A child picks one of two modes, or off between them, on a toy robot's chest with a fingertip. I need the piece between finger and switch.

Take the middle of its seat inside the chest wall as datum. The seat leans back 29 degrees at the top. Seen from the front, the track is 19.6 x 6.5 mm and the slot through the wall 12.6 x 4.2 mm with round ends. The outer skin lies 2.3 mm ahead of the seat. Behind it stands a slide switch: its body's face is 4.0 mm back, and its 1.5 mm square knob reaches forward to 1.5 mm behind the datum. The knob moves 2 mm each way and takes about 2 N. A hard sideways shove mustn't land on the switch. The piece goes in from inside and can't come out through the slot. We build 200,000 toys a year.

The switch already clicks into its three places, so this piece only has to carry the finger's push and stay in the wall. A flange of 15.4 x 6.2 mm does the second job, since it can't pass the 12.6 x 4.2 slot. It is 1.2 mm thick fore and aft and leans with the seat.

In the track the flange can move 2.1 mm each way. The socket over the switch's knob is 2.3 mm wide, which leaves 0.4 mm on each side. The flange then stops when the knob has gone 1.7 mm, the shove goes into the chest wall, and the switch's click draws the knob the last 0.3 mm. With a closer socket, 0.1 mm on each side, the flange would meet the track's end just as the knob reaches its 2 mm. That leaves no margin: the switch's board can sit 0.1 mm off on its screws, and then the knob would stop first and a hard sideways shove would land on the switch.

The grip is 7.6 mm long and ends about level with the skin. A ridge 1 mm wide stands 0.9 mm proud for the fingertip. The back stops 0.3 mm short of the switch's body, which takes a push straight in.

It is an ABS moulding, parted along the slanted flange and gated in the middle of the flange's lower edge, where the wall always hides the mark. The flange's ends won't do for the gate: they are the stops, and with the slider at one end of its travel the flange's other end shows in the slot. The lower edge has a notch for the gate, 3 mm wide and 0.5 mm deep, so that the stub can't rub in the track, which is only 0.15 mm away.

The model, in build123d:

```python
"""Slider. About the middle of its seat in the chest."""

import math
from build123d import *

DRAFT = 0.7
SLOT_H = 4.2
SLIDER_SEAT_X, SLIDER_TILT, SLIDER_FLANGE = -8.7, 29, (15.4, 6.2)
SOCKET_PLAY = 0.4, 0.2  # on each side of the switch's knob, so that the flange stops first; above and below it
GATE_NOTCH = 3, 0.5  # wide, deep
KNOB_L, KNOB_PROUD = 7.6, 2.3
SWITCH_X = -1.2
SWITCH_BODY, SWITCH_KNOB = (11, 3.8, 3.5), (1.5, 2.5)


def slope(angle):
    return math.tan(math.radians(angle))


def across(x):
    """The plane across the body at x; its sketch axes are y and z."""
    return Plane.YZ.offset(x)


def outline(plane, points, radius=0.0):
    with BuildSketch(plane) as shape:
        turn = sum(a[0] * b[1] - a[1] * b[0] for a, b in zip(points, [*points[1:], points[0]]))
        Polygon(*(points if turn > 0 else points[::-1]), align=None)
        if radius:
            fillet(shape.vertices(), radius)
    return shape.sketch


def panel(plane, u0, u1, v0, v1, radius=0.0):
    return outline(plane, [(u0, v0), (u1, v0), (u1, v1), (u0, v1)], radius)


def drafted(sketch, reach, angle=DRAFT, behind=0.0):
    """The sketch drawn out along the vector reach, narrowing by angle (widening if negative), and carried on behind its plane."""
    way, solids = Vector(reach).normalized(), []
    for face in sketch.faces():
        solid = Solid.extrude(face.moved(Location(way * -behind)), Vector(reach) + way * behind)
        sides = [f for f in solid.faces() if abs(f.normal_at().dot(way)) < 0.5]
        solids.append(solid.draft(sides, Plane(face.center(), z_dir=way), angle) if angle else solid)
    return solids


def side_view(points, half=60.0):
    """An outline (x, z) drawn out to both sides."""
    return drafted(outline(Plane.XZ, points), (0, half, 0), 0, half)


def behind_slider_seat(x, z, shift=0.0):
    """All that lies behind a plane with the chest's slope at the slider, through (x + shift, z)."""
    return side_view([(x + shift - 8 * slope(SLIDER_TILT), z - 8), (x + shift + 8 * slope(SLIDER_TILT), z + 8), (x + 20, z + 8), (x + 20, z - 8)], 15)


(length, height), (knob, _) = SLIDER_FLANGE, SWITCH_KNOB
back, fork, rise = SWITCH_X - SWITCH_BODY[2] - 0.3 - SLIDER_SEAT_X, knob / 2 + SOCKET_PLAY[0], knob / 2 + SOCKET_PLAY[1]
with BuildPart() as grip:
    with BuildSketch(across(back)) as shape:
        SlotOverall(KNOB_L, SLOT_H - 0.3)
    extrude(amount=-10)
    add(behind_slider_seat(0, 0, -KNOB_PROUD), mode=Mode.INTERSECT)
    add(behind_slider_seat(0, 0, 0.6), mode=Mode.SUBTRACT)
with BuildPart() as ridge:
    add(drafted(panel(across(back), -0.5, 0.5, 0.3 - SLOT_H / 2, SLOT_H / 2 - 0.3), (-10, 0, 0), 0))
    add(behind_slider_seat(0, 0, -KNOB_PROUD - 0.9), mode=Mode.INTERSECT)
with BuildPart() as slider:
    add(drafted(panel(across(back), -length / 2, length / 2, -height / 2, height / 2, 0.5), (-10, 0, 0), 0))
    add(behind_slider_seat(0, 0, 0.1), mode=Mode.INTERSECT)
    add(behind_slider_seat(0, 0, 1.3), mode=Mode.SUBTRACT)
    add(grip.part)
    add(ridge.part)
    # The socket over the switch's knob
    with BuildPart():
        add(drafted(panel(across(back), -2, 2, -2, 2), (-6, 0, 0), -DRAFT))
        add(behind_slider_seat(0, 0, 0.7), mode=Mode.INTERSECT)
    add(drafted(panel(across(back), -fork, fork, -rise, rise), (-2.8, 0, 0), 0, 1), mode=Mode.SUBTRACT)
    # The notch for the gate, in the middle of the flange's lower edge
    wide, deep = GATE_NOTCH
    add(drafted(panel(across(back), -wide / 2, wide / 2, -height / 2 - 1, deep - height / 2), (-10, 0, 0), 0), mode=Mode.SUBTRACT)

result = slider.part
```
